This shaft carries a robot's wheel and drives it; we need 40 a year. Measure from its inner end. A coupling hub with a 12 bore and a 4 mm key sits at 2 to 16. Two 6002 bearings (15 x 32 x 9) sit at 18 to 27 and 71 to 80, and a seal sleeve of 15 bore at 80 to 91. The wheel hub, 15 bore with a 5 mm key, sits at 91 to 111 and is clamped against the sleeve by a washer and an M5 screw. The wheel's middle is out at 131. It takes 1,300 N across the shaft when the robot drops off a kerb. Torque is 9 Nm running, 14 at peak and 16 from the brake. The outer end works in rain and road salt.

Bending at the outer bearing decides the steel. 1,300 N at 55.5 mm makes 72 Nm, and a 15 mm shaft then sees about 218 MPa. Stainless 420, quenched and tempered, stands that with room to spare. It resists rain, but road salt pits it, so the hub's seat, its key and the shaft's outer face get a coat of waterproof grease before the hub and washer close over them.

It is turned from both ends, and all seats are ground in one holding so that they run true. A 19 mm collar from 27 to 71 gives both bearings a shoulder. The bearing seats are 15.01 for a press fit; the hub's seat is 14.98, so the hub slides on.

The hub's key is 16 long. At 9 Nm it presses with 1,200 N on 2 x 11 mm, or 55 MPa, and with 97 MPa at the brake's 16 Nm. The shaft ends at 110.5, half a millimetre inside the hub, so the M5 screw clamps the hub and not the shaft's end.

CAD program (build123d, mm):

```python
"""Drive shaft."""

from build123d import *

PITCH = {3: 0.5, 4: 0.7, 5: 0.8, 6: 1, 8: 1.25}
SMALL_KEY, HUB_KEY = (4, 12, 2.5), (5, 16, 3)  # DIN 6885: width, length, depth in the shaft
LEAD_IN = 0.5
KEY_FIT = 0.02
SHAFT = [(11.98, 16), (15.01, 11), (19, 44), (15.01, 20), (14.98, 19.5)]
SHAFT_KEYS = (8, 101)
COUPLING_BORE = [(12, 14)]
HUB_SEAT = (15, 20)
END_THREAD = 11
DOWN = (Align.CENTER, Align.CENTER, Align.MAX)
CENTRE = [(0, 0)]


def length(steps):
    return sum(run for _, run in steps)


def top(z):
    return Pos(0, 0, z)


def contour(steps, side=1):
    """(radius, z) along a turned outside (side 1) or bore (side -1), with a lead-in on each edge that stands out."""
    points, z = [], 0
    for k, (d, run) in enumerate(steps):
        rises = [side * (d - steps[j][0]) / 2 if 0 <= j < len(steps) else d for j in (k - 1, k + 1)]
        first, last = [0 if rise < 0.8 else LEAD_IN if rise > 2 and d > 30 else 0.3 for rise in rises]
        points += [(d / 2 - side * first, z), (d / 2, z + first), (d / 2, z + run - last), (d / 2 - side * last, z + run)]
        z += run
    return list(dict.fromkeys(points))


def half_section(steps, bore=None):
    inside = contour(bore, -1) if bore else [(0, 0), (0, length(steps))]
    with BuildSketch(Plane.XZ) as s:
        Polygon(*contour(steps), *inside[::-1], align=None)
    return s.sketch


def holes(face, points, d, depth):
    with Locations(*[face * Pos(*p) for p in points]):
        Cylinder(d / 2, depth, align=DOWN, mode=Mode.SUBTRACT)


def tapped(face, points, m, depth):
    """Blind threads, drilled three pitches deeper."""
    holes(face, points, m, depth)
    holes(face, points, m - PITCH[m], depth + 3 * PITCH[m])


def keyseat(key, d, z):
    with BuildSketch(Plane.YZ.offset(d / 2 - key[2])) as s:
        with Locations((0, z)):
            SlotOverall(key[1], key[0] - KEY_FIT, rotation=90)
    extrude(s.sketch, key[0], mode=Mode.SUBTRACT)


with BuildPart() as p:
    revolve(half_section(SHAFT), Axis.Z)
    keyseat(SMALL_KEY, COUPLING_BORE[0][0], SHAFT_KEYS[0])
    keyseat(HUB_KEY, HUB_SEAT[0], SHAFT_KEYS[1])
    tapped(top(length(SHAFT)), CENTRE, 5, END_THREAD)

result = p.part
```
